Please close the rear opening of a spring balancer on a robot arm. The balancer's cast end has an 88 mm opening in the middle of a round recess, 152 mm across and 3 mm deep. Four M6 threads lie on a 112 mm circle about the same centre. Behind the opening a rod moves to and fro, and its end stops 6 mm short of the recess floor.

The cover keeps fingers and weld spatter out. It carries no spring force. Fitters take it off to reach the rod's nut, and put long screws in the same four threads to push the springs back. It should not stand out of the recess, apart from its screw heads. 1,500 a year, one on each arm.

With no force on it and a flat recess to lie in, the cover can be a plain disc, laser-cut from DC01 sheet.

The sheet is 3.04 mm thick, which fills the recess flush. A diameter of 150 mm leaves 1 mm all round, so the disc drops in without machining its edge, and it overlaps the 88 mm opening by 31 mm. The rod's end stays 6 mm clear of a flat inner face, so no bulge is needed.

Four 6.6 mm holes on the 112 mm circle take M6 screws. Their play of 0.6 mm absorbs the scatter of the threads. The disc is the same on both sides and can't be fitted the wrong way round. It is painted with the rest of the arm.

The model, in CadQuery:

```python
"""End cover. Its axis is X, which points into the balancer. The recess floor lies at x = -131.96, and the cover's outer face at x = -135."""

import cadquery as cq

CLEARANCE = {3: 3.4, 4: 4.5, 5: 5.5, 6: 6.6, 8: 9, 10: 11, 12: 13.5, 16: 17.5}
MEDIUM = 3.04


def rear(x, y=0, z=0):
    return cq.Plane((x, y, z), (0, 1, 0), (-1, 0, 0))


HOUSING_X = (-135, 130)
END_COVER_D, END_COVER_SEAT = 150, HOUSING_X[0] + MEDIUM

result = (
    cq.Workplane(rear(END_COVER_SEAT))
    .circle(END_COVER_D / 2)
    # screw holes
    .polarArray(112 / 2, 0, 360, 4)
    .circle(CLEARANCE[6] / 2)
    .extrude(MEDIUM)
)
```
